- Needed: the underside of a UAV's left wing panel, back to the hinge line at x = 223. The aileron servo must stay reachable.
- x runs aft from the leading edge, y outward from the root, z up from the chord plane.
- The surface is NACA 2415, thickened steadily towards a 3 mm trailing edge, with a 280 mm chord over a 603 mm span. A 40 mm forward extension at the root fades out by y = 100.
- The upper skin joins at z = 0. The flap, from y = 2 to 344, has a tongue 3 mm thick that is glued 4 mm deep into this seam. Three 3 mm hinge points reach 15.5 mm forward of the hinge line at y = 370, 474 and 578.
- Ribs, 2 mm thick, at y = 110, 215, 362, 416 and 594.5, reach to 3 mm from the outer surface. So does a 3 mm root rib at y = 0, whose top leans 4° outward for the dihedral.
- The servo's mounting ears measure 41 x 13 mm, centred at x = 147.5, y = 389. It enters from below, 10 mm nearer the root, then slides outward.
- A landing skid 3 mm thick passes through from x = 104 to 205 at y = 418.5. Its load goes into the neighbouring rib.
- Average air pressure is 310 Pa.
- 300 a year.

Two things must pass through this surface, the servo and the skid, and both openings lie close to the ribs at y = 362 and 416. The rest is a thin shell of moulded foam, 4 mm thick, open at z = 0 so that it comes off its tool.

The servo window is 43 × 25 mm. Its length is the ears' 41 mm plus 1 mm at each end. Its width is the 13 mm ears, the 10 mm slide and the same margins. The servo can therefore be changed without cutting the wing.

The skid's slot is 3 mm wide and 101 mm long. Its edges steady the skid from both sides, while the rib takes the landing load.

Inside, 1 mm grooves locate the ribs on this skin, which makes it a good base for building the wing. Behind x = 214 the foam stays solid, and thicker blocks reach further forward round the hinge points.

CAD program (CadQuery, mm):

```python
"""Lower skin left: drawn as a right one and then mirrored, so that outward is -y in the result."""

import math
import cadquery as cq

PLY = 3
RIB_T = 2
CHORD, THICK, CAMBER, CAMBER_AT, TRAILING_T = 280, 0.15, 0.02, 0.4, 3
DIHEDRAL = 4
GLOVE, GLOVE_SPAN, CREST = 40, 100, 84  # the root's nose is drawn forward, from the thickest place on
PANEL_SPAN = 603
HINGE_X = 223
HINGE_GAP = 1
FLAP_Y = (2, 344)
AILERON_HINGES = (370, 474, 578)
FLAP_TONGUE = (4, 3)
SKID_X = (104, 205)
WING_WALL, RIB_INSET, ROOM_END, TIP_SPIGOT = 4, 3, 214, 7.5
INNER_RIB_Y, BAY_RIB_Y = (110, 215), (362, 416)
TIP_RIB_Y, SKID_Y = PANEL_SPAN - TIP_SPIGOT - RIB_T / 2, BAY_RIB_Y[1] + (RIB_T + PLY) / 2
TAIL_T = 8
PIN_D = 3
PIN_L = 13
KNUCKLE = 2.5
HINGE_NOTCH = 6
PIN_SEAT_L = PIN_L + 1
HORN_R = 18
AILERON_HORN_Y = 396.5
BALL_OFF = 4.5
SERVO_CASE = (29, 13)
SERVO_AXIS = 7
SERVO_EARS = 41
SERVO_SHIFT = 10
SERVO_MID = SERVO_CASE[0] / 2 - SERVO_AXIS
ARM_R = 12
ARM_Z = 13.5
STOPPER_ROD_Z = 4
AILERON_LINK_L = 82
AILERON_LINK_SLOPE = 4
CLAMP_W = 24
FAR = 2000

FLIP = cq.Location((0, 0, 0), (1, 0, 0), 180)
WING_SERVO = (cq.Location((HINGE_X, AILERON_HORN_Y + BALL_OFF - ARM_R, -HORN_R))
              * cq.Location((0, 0, 0), (0, 1, 0), -AILERON_LINK_SLOPE)
              * cq.Location((-AILERON_LINK_L, 0, ARM_Z + STOPPER_ROD_Z)) * FLIP)


def surface(x, side):
    """Height of the wing's upper (1) or lower (-1) surface."""
    t = max(x, 0) / CHORD
    half = 5 * THICK * (0.2969 * math.sqrt(t) - 0.126 * t - 0.3516 * t ** 2 + 0.2843 * t ** 3 - 0.1036 * t ** 4)  # the NACA four-digit law
    camber = CAMBER * (1 - ((t - CAMBER_AT) / (CAMBER_AT if t < CAMBER_AT else 1 - CAMBER_AT)) ** 2)
    return CHORD * (camber + side * half) + side * t * TRAILING_T / 2


def airfoil(y, glove=0, inset=0, end=CHORD, steps=14):
    """The wing's section, standing at y."""
    def spot(s):
        x, side = end * (1 - math.cos(s * math.pi / 2)), math.copysign(1, s)
        return cq.Vector(x - glove * max(1 - x / CREST, 0) ** 2, surface(x, side), 0)

    points = []
    for k in range(steps, -steps - 1, -1):
        way = (spot(k / steps - 0.001) - spot(k / steps + 0.001)).normalized()
        point = spot(k / steps) + cq.Vector(-way.y, way.x, 0) * inset
        points.append((point.x, point.y))
    return (cq.Workplane("XZ", origin=(0, y, 0))
            .spline(points, parameters=list(range(len(points))))
            .close())


def panel(inset=0, end=CHORD):
    """A wing panel, running on past its root and its tip."""
    past = 10
    rows = [(-past, GLOVE * (1 + past / GLOVE_SPAN)), (GLOVE_SPAN, 0), (PANEL_SPAN + past, 0)]
    sections = [airfoil(y, glove, inset, end).val() for y, glove in rows]
    return cq.Workplane(obj=cq.Solid.makeLoft(sections, True))


def slab(x=(-FAR, FAR), y=(-FAR, FAR), z=(-FAR, FAR)):
    """The room between two values on each axis."""
    return (cq.Workplane("XY", origin=(x[0], y[0], z[0]))
            .box(x[1] - x[0], y[1] - y[0], z[1] - z[0], centered=False))


def root_in_wing(body):
    return body.rotate((0, 0, 0), (1, 0, 0), -DIHEDRAL)


def hinge_notches():
    """Room for the knuckles of hinge points."""
    return (cq.Workplane("XY")
            .pushPoints([(HINGE_X, y) for y in AILERON_HINGES])
            .circle(HINGE_NOTCH / 2)
            .extrude(2 * TAIL_T, both=True))


def hinge_seats():
    return (cq.Workplane("YZ", origin=(HINGE_X, 0, 0))
            .pushPoints([(y, 0) for y in AILERON_HINGES])
            .circle(PIN_D / 2)
            .extrude(-(KNUCKLE + PIN_SEAT_L)))


def wing_shell():
    back = HINGE_X - HINGE_GAP
    bosses = (cq.Workplane("XY")  # bosses round the hinge points
              .pushPoints([(HINGE_X, y) for y in AILERON_HINGES])
              .box(2 * (KNUCKLE + PIN_L + WING_WALL), PIN_D + 2 * WING_WALL, CHORD))
    room = panel(WING_WALL, ROOM_END).cut(bosses)
    root = airfoil(0, GLOVE * (1 - PLY / 2 / GLOVE_SPAN), RIB_INSET, ROOM_END + 2).extrude(PLY, both=True)

    shell = (panel()
             .intersect(slab((-CHORD, back), (-FAR, PANEL_SPAN)))
             .cut(root_in_wing(slab(y=(-FAR, 0))))
             .cut(room)
             .cut(root_in_wing(root)))
    for y in (*INNER_RIB_Y, *BAY_RIB_Y, TIP_RIB_Y):  # grooves for the ribs
        shell = shell.cut(airfoil(y, 0, RIB_INSET, ROOM_END + 2).extrude(RIB_T / 2, both=True))

    # room along the seam: hinge points and the flap's tongue
    return (shell
            .cut(hinge_notches())
            .cut(hinge_seats())
            .cut(slab((back - FLAP_TONGUE[0], HINGE_X), (-FLAP_Y[1], FLAP_Y[1]),
                      (-FLAP_TONGUE[1] / 2, FLAP_TONGUE[1] / 2))))


# the servo stands in a window
window = (cq.Workplane(cq.Plane(WING_SERVO * cq.Location((SERVO_MID, SERVO_SHIFT / 2, 0))))
          .box(SERVO_EARS + 2, SERVO_CASE[1] + SERVO_SHIFT + 2, CLAMP_W))

piece = (wing_shell()
         .intersect(slab(z=(-FAR, 0)))
         .cut(window)
         .cut(slab(SKID_X, (SKID_Y - PLY / 2, SKID_Y + PLY / 2))))

result = piece.mirror("XZ")
```
